Two 6017 ball bearings carry a grinder's turning drum on a hollow journal of 84.98 mm. Their facing sides are 48 mm apart. We need the piece that holds the inner rings at that distance when a lock nut clamps the stack from above.

Inner rings: 85 mm bore, about 99 mm outside. Outer rings and hub stand still, and the hub's bore between the bearings is 120 mm. The lower ring rests on a 95 mm shoulder of the journal. Beyond the nut's clamping, up to 2.9 kN of thrust from the tools may pass through the piece. Both bearings are sealed, and the space between them is dry. 300 a year, one per machine.

Only the inner rings may be touched, so the outside must stay below 99 mm. I take 95 mm, the same as the shoulder under the lower bearing, so both rings are backed to the same diameter. The hub's bore is then 12.5 mm away.

The bore is 85.2 mm, which slides over the journal with 0.22 mm and leaves the locating to the bearings. With a 1 mm chamfer inside and 0.5 mm outside, each end bears on a ring from 87.2 to 94 mm, or 970 mm². The thrust adds 2,940 / 970 = 3 MPa, so plain S235 is enough.

It is turned from tube, which leaves little to remove. What matters is the length of 48 mm and two parallel ends, because a skewed end would tilt the rings as the nut is tightened.

The part in build123d (millimetres):

```python
"""Bearing spacer."""

from build123d import *

BEARINGS = {6205: (25, 52, 15), 4205: (25, 52, 18), 206: (30, 62, 16), 6207: (35, 72, 17), 6008: (40, 68, 15), 6017: (85, 130, 22)}  # bore, outside, width
HOLDER_SHOULDER = 95
HUB_LOW_Z = 224
HUB_HIGH_Z = 294
HUB_JOURNAL, HUB_SEAT, HUB_BEARING_W = BEARINGS[6017]


def outline(points, plane=Plane.XY):
    """A face from corners (x, y) or (x, y, radius)."""
    if sum(a[0] * b[1] - a[1] * b[0] for a, b in zip(points, [*points[1:], points[0]])) < 0:
        points = points[::-1]
    with BuildSketch(plane) as sketch:
        Polygon(*[point[:2] for point in points], align=None)
        for x, y, *radius in points:
            if radius and radius[0]:
                fillet(sketch.vertices().sort_by_distance((x, y, 0))[0], radius[0])
    return sketch.sketch


def half_section(points):
    """Half the section of a round piece, from corners (diameter, z) or (diameter, z, chamfer)."""
    broken = []
    for k, (d, z, *edge) in enumerate(points):
        here = Vector(d / 2, z)
        neighbours = [Vector(point[0] / 2, point[1]) for point in (points[k - 1], points[(k + 1) % len(points)])]
        broken += [here + (other - here).normalized() * edge[0] for other in neighbours] if edge else [here]
    return outline([(point.X, point.Y) for point in broken], Plane.XZ)


length = HUB_HIGH_Z - HUB_LOW_Z - HUB_BEARING_W
with BuildPart() as spacer:
    revolve(half_section([(HUB_JOURNAL + 0.2, 0, 1), (HOLDER_SHOULDER, 0, 0.5), (HOLDER_SHOULDER, length, 0.5), (HUB_JOURNAL + 0.2, length, 1)]))

result = spacer.part
```
